- Half of the outer cover of a ball-shaped camera turret under a helicopter's nose. A camera drum tilts between the two halves.
- Datum: centre of the ball, y to this half's side, z up.
- Drum: 264 mm ball, cut flat at y ±62; it needs 1 mm of air.
- Support arm: outer face at y 76. Five M4 places on a 92 mm radius, every 45° round the lower half.
- Top plate: 257.8 mm disc, z 143 to 151, with M4 threads in its rim at z 147, at 25°, 90° and 155° from the x axis.
- Air at 28 m/s, rain and dust. The cover carries no other load.
- Room: a 272 mm hole in the belly.
- 12 a year.

With only wind and rain to keep off, what matters is shape: a thin shell, round below and straight above, with mounting points inside. Printing in PA12 makes that in one piece, and 12 a year would never pay for a mould.

The wall is 3 mm and the outside 264 mm across, flush with the drum. Below z 62 the shell starts at y 63, which leaves the drum its 1 mm. Above that it reaches nearly to the middle as half a collar, since the drum has drawn in to 117 mm radius there. The collar runs up to z 154 and covers the top plate's rim. A plain foot would leave 11 mm open over the drum, front and rear, where the wind would drive rain and dust in. So the foot has a lip from z 62 to 65, reaching in to 118 mm radius, which leaves 1.3 mm of air. The shell's straight edges at y 63 alone would also stand clear of the drum's side, from z 30 up, by 14 mm at z 62. Each has a web at y 63 to 66, from z 10 up to the lip's top, reaching in to 112 mm or less from the tilt axis. It laps the drum's flat side, which is 116.5 mm in radius, with 1 mm of air.

Five 13 mm bosses reach in to the arm at y 76. Their screw heads sit in 8.2 mm counterbores, below the ball's surface. Three more screws go into the top plate.

CAD program (build123d, mm):

```python
"""Turret cheek. One side of the ball, with its half of the collar."""

import math
from build123d import *

UP = (0, 0, 1)
FORE = (1, 0, 0)
LEFT = (0, 1, 0)
CLEAR = {3: 3.4, 4: 4.5, 5: 5.5, 6: 6.6, 8: 9, 10: 11, 12: 13.5}  # ISO 273 medium
CUT = Mode.SUBTRACT


def sin(degrees):
    return math.sin(math.radians(degrees))


def cos(degrees):
    return math.cos(math.radians(degrees))


def at(x, y, z, way=UP, x_way=None):
    """A place whose z axis points along way."""
    way = Vector(way).normalized()
    x_way = Vector(x_way or (FORE if abs(way.X) < 0.9 else LEFT))
    return Plane((x, y, z), x_way - way * x_way.dot(way), way).location


def outline(points):
    """A face from corners (x, y) or (x, y, radius)."""
    edges, ends = [], []
    for k, point in enumerate(points):
        here, radius = Vector(point[:2]), point[2] if len(point) > 2 else 0
        back, ahead = ((Vector(points[(k + step) % len(points)][:2]) - here).normalized() for step in (-1, 1))
        half = math.radians(back.get_angle(ahead)) / 2
        if radius and half < math.radians(89.5):
            ends.append((here + back * (radius / math.tan(half)), here + ahead * (radius / math.tan(half))))
            edges.append(Edge.make_three_point_arc(ends[-1][0], here + (back + ahead).normalized() * (radius / math.sin(half) - radius), ends[-1][1]))
        else:
            ends.append((here, here))
    edges += [Edge.make_line(a[1], b[0]) for a, b in zip(ends, ends[1:] + ends[:1]) if (a[1] - b[0]).length > 1e-6]
    return Face(Wire(edges))


def disc(x, y, diameter):
    return Face(Wire([Edge.make_circle(diameter / 2, Plane((x, y, 0)))]))


def prism(shape, axis, start, end):
    """The outline, given in (y, z), (x, z) or (x, y), drawn out along axis X, Y or Z."""
    plane = {"X": Plane.YZ.offset(start), "Y": Plane.XZ.offset(-start), "Z": Plane.XY.offset(start)}[axis]
    face = shape if isinstance(shape, Face) else outline(shape)
    return Solid.extrude(plane * face, Vector({"X": FORE, "Y": LEFT, "Z": UP}[axis]) * (end - start))


def pad(shape, axis, start, end, mode=Mode.ADD):
    """Extrudes the outline onto, or out of, the piece that is being built."""
    add(prism(shape, axis, start, end), mode=mode)


def holes(places, diameter, depth, above=1):
    """Plain holes; each place lies on the face, with z pointing out of it."""
    tool = Solid.make_cylinder(diameter / 2, depth + above, Plane((0, 0, -depth)))
    add([tool.moved(place) for place in places], mode=CUT)


SKIN = 3
TURRET_R = 132
DRUM_Y = 62
ARM_Y = (66, 76)
YOKE_Z, YOKE_T = 143, 8
CHEEK_SCREWS = [Rot(0, 0, angle) * at(TURRET_R, 0, YOKE_Z + YOKE_T / 2, FORE) for angle in (25, 90, 155)]
RIM_R, RIM_SEAT, RIM_ANGLES = 92, 88, range(180, 361, 45)  # screws round the lower half of each cheek, into spokes of its arm
RIM_SCREWS = [at(RIM_R * cos(angle), RIM_SEAT, RIM_R * sin(angle), LEFT) for angle in RIM_ANGLES]
COLLAR_Z = 62
LIP_R = 118  # the collar's foot reaches in to here, over the drum
WEB = [(110, 10), (113.5, 10), (113.5, COLLAR_Z + SKIN), (91, COLLAR_Z + SKIN)]  # x, z; laps the drum's flat side, and its outer edge lies inside the wall

top = YOKE_Z + YOKE_T + 3
with BuildPart() as part:
    with BuildSketch(Plane.XZ):
        with BuildLine():
            for r in (TURRET_R, TURRET_R - SKIN):
                CenterArc((0, 0), r, -90, 90)
                Line((r, 0), (r, top))
            Line((0, -TURRET_R), (0, SKIN - TURRET_R))
            Line((TURRET_R, top), (TURRET_R - SKIN, top))
        make_face()
        add(outline([(LIP_R, COLLAR_Z), (TURRET_R - 1, COLLAR_Z), (TURRET_R - 1, COLLAR_Z + SKIN), (LIP_R, COLLAR_Z + SKIN)]))
    revolve(axis=Axis.Z, revolution_arc=180)
    pad([(-1, 200), (0.3, 200), (0.3, COLLAR_Z), (DRUM_Y + 1, COLLAR_Z), (DRUM_Y + 1, -200), (-1, -200)], "X", -200, 200, CUT)
    for side in (-1, 1):
        pad([(side * x, z) for x, z in WEB], "Y", DRUM_Y + 1, DRUM_Y + 1 + SKIN)
    add([prism(disc(p.position.X, p.position.Z, 13), "Y", ARM_Y[1], TURRET_R) & Solid.make_sphere(TURRET_R - 1) for p in RIM_SCREWS])
    holes(RIM_SCREWS, CLEAR[4], RIM_SEAT - ARM_Y[1] + 1)
    holes(RIM_SCREWS, 8.2, 0, 20)
    holes(CHEEK_SCREWS, CLEAR[4], SKIN + 1)

result = part.part
```
